Behind the dark face of a camera, one of these brings a status lamp's light out and another brings room light in to a sensor, close to two bright white lamps; at two a camera, that is 100,000 a year. Each sits in a black tube that stands on the circuit board. Measured forward from the board, the tube's bore is 4 mm across and narrows to 3.9 mm at a shoulder 4.5 mm up, where a 2.8 mm hole, 2.74 mm at its tightest, leads on to a countersink, 3.8 mm across, in the curved outer face at 7.9 mm; the lamp or sensor needs the first 1.2 mm. It must stay in place without help while the board is fitted.

It has to pass light and yet not show as a bright spot on a dark face, so I mould it in smoked polycarbonate and polish both ends.

The shape is a stepped rod 5.7 mm long. The front is 2.7 mm across, free in the hole, with three crush ribs 0.2 mm wide that reach out to 2.8 mm. The hole is up to 0.06 mm tighter than the ribs, so they hold the pipe without glue. A plain 2.8 mm front would take some 60 to 90 N to press in and stretch the tube's PC-ABS by about 1.6% at the shoulder, which may crack it in time. The ribs give way at some 65 MPa. Over 3 x 0.2 x 2.2 mm that is 86 N against the hole, so at a friction of 0.2 to 0.3 the pipe goes in with some 17 to 26 N. Spread round the hole's 8.6 mm, the ribs press with 65 x 0.6 / 8.6 = 4.5 MPa, where a plain front gives 21 MPa, so the stretch is only about 0.3%. A 0.3 mm chamfer starts it. The wider foot, 3.7 mm across, stops on the shoulder and gathers light over a larger area; it is free in the bore.

The foot ends 1.3 mm above the board, clear of the lamp or sensor. The tip ends at 7.0 mm, 0.9 mm behind the outer face, where fingers don't scratch it. The tool parts at the foot, and the gate is there too.

CAD program (CadQuery, mm):

```python
"""Light pipe. It stands on its foot at z = 0, which is 1.3 mm in front of the board; z runs forward.

The PIPE_ values are places measured from the camera's tilt axis, negative forward; the board's front face is at -32.
"""

import cadquery as cq

LEAD_IN = 0.3
EYE_R = 1.4
EYE_BORE = 2
PIPE_FOOT = -33.3
PIPE_SEAT = -36.5
PIPE_TIP = -39
RIB_H = 0.05  # the front's three crush ribs, which reach out to EYE_R
RIB_W = 0.2


def turned(corners):
    """Revolves a profile of (radius, z) about z."""
    return cq.Workplane("XZ").polyline(corners).close().revolve(360, (0, 0), (0, 1))


def make_light_pipe():
    foot, length = PIPE_FOOT - PIPE_SEAT, PIPE_FOOT - PIPE_TIP
    pipe = turned([(0, 0), (EYE_BORE - 0.15, 0), (EYE_BORE - 0.19, foot), (EYE_R, foot), (EYE_R, length - LEAD_IN), (EYE_R - LEAD_IN, length), (0, length)])
    # The front is slimmed between its crush ribs, so that it presses in lightly
    front = cq.Workplane("XY").workplane(offset=foot)
    ribs = front.polarArray(EYE_R, 0, 360, 3).rect(4 * RIB_H, RIB_W).extrude(length - foot)
    gaps = front.circle(EYE_R + RIB_H).circle(EYE_R - RIB_H).extrude(length - foot).cut(ribs)
    return pipe.cut(gaps)


result = make_light_pipe()
```
